- Middle piece of a walking robot's ankle, between the shin's fork and the foot's two posts. The foot pitches and rolls on it.
- Datum: the point where both axes meet; x across, y fore and aft, z up.
- Pitch pin: 9.985 mm, 40 long, along x, right through. It turns in the fork's bushes, whose flanges face each other at x ±11.
- Roll pins: two of 7.985 mm, 21 long, along y, their outer ends at y ±26. They turn in the posts' bushes, with flanges at y ±17.
- All pins must stay fast in this piece.
- Room: the fork's roof is 32 mm above the datum, the foot's floor 27 mm below.
- Motion: 50° toe down, 25° up, 25° to each side.
- Load: 6 kN vertical, from two push rods and the robot's weight.
- Dust; no regular greasing. 100 a year.

Three pins have to be pressed into a small block and stay there under a load that comes and goes with every step. I choose 42CrMo4, milled, with the bores reamed in a jig so that the axes cross truly, and blackened.

The block is 21.8 × 33.8 mm, which leaves 0.1 mm to each bush flange: free to turn, with little side play. It is 18 mm high, so 4 mm of steel stands over the larger bore. The corners along z are rounded to 3 mm.

The bores are 9.96 and 7.96 mm, 0.025 mm under their pins. Both axes lie at one height, so the roll bore runs into the pitch bore. The long pin goes in first and the short ones stop against it, which sets their depth. Each roll pin is gripped over 11.9 mm. Its 3 kN acts in the bush, 10.5 mm from the middle of that grip, so the edge of the bore is pressed with 3,000 / (8 × 11.9) + 6 × 3,000 × 10.5 / (8 × 11.9²) = 198 MPa, which this steel bears.

The model, in build123d:

```python
"""Ankle cross. Runs between the flanges of the four bushes."""

import math
from build123d import *

LEFT = 1
F7 = {8: 7.985, 10: 9.985, 18: 17.98}
FORK_GAP = 12
POST_GAP = 18
BUSH_FLANGE = 1
CROSS_GRIP = 0.025  # interference of the ankle's pins in the cross
OUT = (1, 0, 0)
BEHIND = (0, 1, 0)
CUT = Mode.SUBTRACT


def outline(*corners):
    """A face through corners (u, v), or (u, v, radius) where the corner is rounded."""
    spots, ends, edges = [Vector(c[:2]) for c in corners], [], []
    for k, corner in enumerate(corners):
        here = spots[k]
        a, b = (spots[k - 1] - here).normalized(), (spots[(k + 1) % len(spots)] - here).normalized()
        radius, half = corner[2] if len(corner) > 2 else 0, math.radians(a.get_angle(b)) / 2
        leg = radius / math.tan(half)
        ends.append((here + a * leg, here + (a + b).normalized() * (radius / math.sin(half) - radius) if radius else None, here + b * leg))
    for (start, middle, end), following in zip(ends, ends[1:] + ends[:1]):
        if middle is not None:
            edges.append(Edge.make_three_point_arc(start, middle, end))
        if (following[0] - end).length > 1e-6:
            edges.append(Edge.make_line(end, following[0]))
    return Face(Wire(edges))


def oblong(u0, u1, v0, v1, radius=0):
    return outline((u0, v0, radius), (u1, v0, radius), (u1, v1, radius), (u0, v1, radius))


VIEWS = {"x": (Plane.YZ, Vector(1, 0, 0)), "y": (Plane.XZ, Vector(0, 1, 0)), "z": (Plane.XY, Vector(0, 0, 1))}


def slab(axis, start, end, *sketches, mode=Mode.ADD):
    """Extrudes sketches from start to end along an axis of the piece."""
    plane, way = VIEWS[axis]
    extrude([Pos(way * start) * (plane * sketch) for sketch in sketches], amount=end - start, dir=way, mode=mode)


def peg(place, diameter, start, end):
    """A cylinder along the z axis of a place."""
    return Solid.make_cylinder(diameter / 2, end - start, Plane(place * Pos(0, 0, start)))


def facing(point, normal, across=None, side=LEFT):
    """The place at a point whose z axis is the normal; mirrored for the right side."""
    flip = lambda v: (side * v[0], v[1], v[2])
    across = across or ((0, 0, 1) if abs(normal[2]) < 0.9 else (1, 0, 0))
    return Plane(flip(point), x_dir=flip(across), z_dir=flip(normal)).location


def cut(*tools):
    add([solid for tool in tools for solid in (tool if isinstance(tool, list) else [tool])], mode=CUT)


across, along = FORK_GAP - BUSH_FLANGE - 0.1, POST_GAP - BUSH_FLANGE - 0.1
with BuildPart() as cross:
    slab("z", -9, 9, oblong(-across, across, -along, along, 3))
    cut(peg(facing((0, 0, 0), OUT), F7[10] - CROSS_GRIP, -20, 20), peg(facing((0, 0, 0), BEHIND), F7[8] - CROSS_GRIP, -20, 20))

result = cross.part
```
